- Stands between a row of five battery blocks and the front wall of their case, and keeps a wiring room free there.
- The row presses forward with 157 N, and harder when the carton is dropped 450 mm.
- Datum, mm: x mid-width, y outer face of the front wall, z underside of the case.
- First block: face at y 30, x -0.8 to 100.2, z 1.2 to 71.2.
- Front wall: inner face y 1.2. Its bottom flange, top at z 2.4, runs back to y 14, with a bend of 1.2 inside radius. A rivet stands on it at x 78; side rivets reach in to x 96.3.
- Openings in that wall to keep clear: a harness window, x 23 to 49, z 20.5 to 44.5; vents, x 65 to 88.4, z 7.5 to 63.4.
- A fuse clip with a base 16 x 20 goes on the front face, centred at x 38, z 58.
- Live wires at 136 V run past it. 30,000 a year.

Five ribs carry the row's push straight to the front wall, across 25.8 mm of wiring room. They keep clear of its window and vents. The three middle ones are 18 mm high and end just under the harness window; the outer two, at x 4 and 93, are 38 mm high and stand to either side of the openings.

The plate is 3 mm thick and covers 98 x 67 mm of the block's face. Its top at z 68.2 leaves a flat place for the fuse clip. A foot joins the first four ribs, so that they can't lean, and gives a face to stick to the wall's flange. It stops at x 62, before the rivet. A bevel along the ribs' lower front edge clears the flange's bend.

PC-ABS V0 insulates and resists flame beside live wires. It is moulded in two halves, parted at the root of the ribs, which are 2.4 mm thick there and have 0.5° of draft.

CAD program (CadQuery, mm):

```python
"""Bulkhead."""

import cadquery as cq

T = 1.21  # 18 gauge; a bend has an inside radius of one thickness
SIDE = 101.5
LONG = 584
SHORT = 505
RECESS_DEPTH = 4.8
BLOCK_W = 90
BLOCK_L = 101
PER_ROW = 5
SPACER_T = 8
LEFT_Y = [RECESS_DEPTH + T + 2 * SPACER_T + k * (BLOCK_L + SPACER_T) for k in range(PER_ROW)]
PADS_SQUEEZED = LONG - T - (LEFT_Y[-1] + BLOCK_L + SPACER_T)
RIGHT_Y = [SHORT - T - PADS_SQUEEZED - SPACER_T - (k + 0.5) * BLOCK_W for k in range(PER_ROW)][::-1]
BULKHEAD_X, BULKHEAD_H, BULKHEAD_T, BULKHEAD_Y = (1, 99), 67, 3, RIGHT_Y[0] - BLOCK_W / 2
RIBS, RIB_T = [(4, 38), (24, 18), (44, 18), (62, 18), (93, 38)], 2.4  # x, height


def across(y):
    """Sketched in (x, z), extruded toward the front."""
    return cq.Workplane("XZ", origin=(0, y, 0))


face = BULKHEAD_Y - BULKHEAD_T
bulkhead = (
    across(BULKHEAD_Y)
    .center(sum(BULKHEAD_X) / 2, T + BULKHEAD_H / 2)
    .rect(BULKHEAD_X[1] - BULKHEAD_X[0], BULKHEAD_H)
    .extrude(BULKHEAD_T)
    .edges("|Y")
    .fillet(1.5)
)

# Ribs, and a foot that keeps them from leaning and is stuck on the front wall's flange
for x, high in RIBS:
    rib = (
        across(face)
        .center(x, 2 * T)
        .rect(RIB_T, high, centered=(True, False))
        .extrude(face - T, taper=0.5)
    )
    bulkhead = bulkhead.union(rib)
foot = (
    across(face)
    .center(RIBS[0][0], 2 * T)
    .rect(RIBS[-2][0] - RIBS[0][0], RIB_T, centered=False)
    .extrude(face - T, taper=0.5)
)
bulkhead = bulkhead.union(foot)

# Room for that flange's bend
bend = cq.Workplane("YZ").center(T, 2 * T).polygon(4, 2 * 1.6).extrude(SIDE)
result = bulkhead.cut(bend)
```
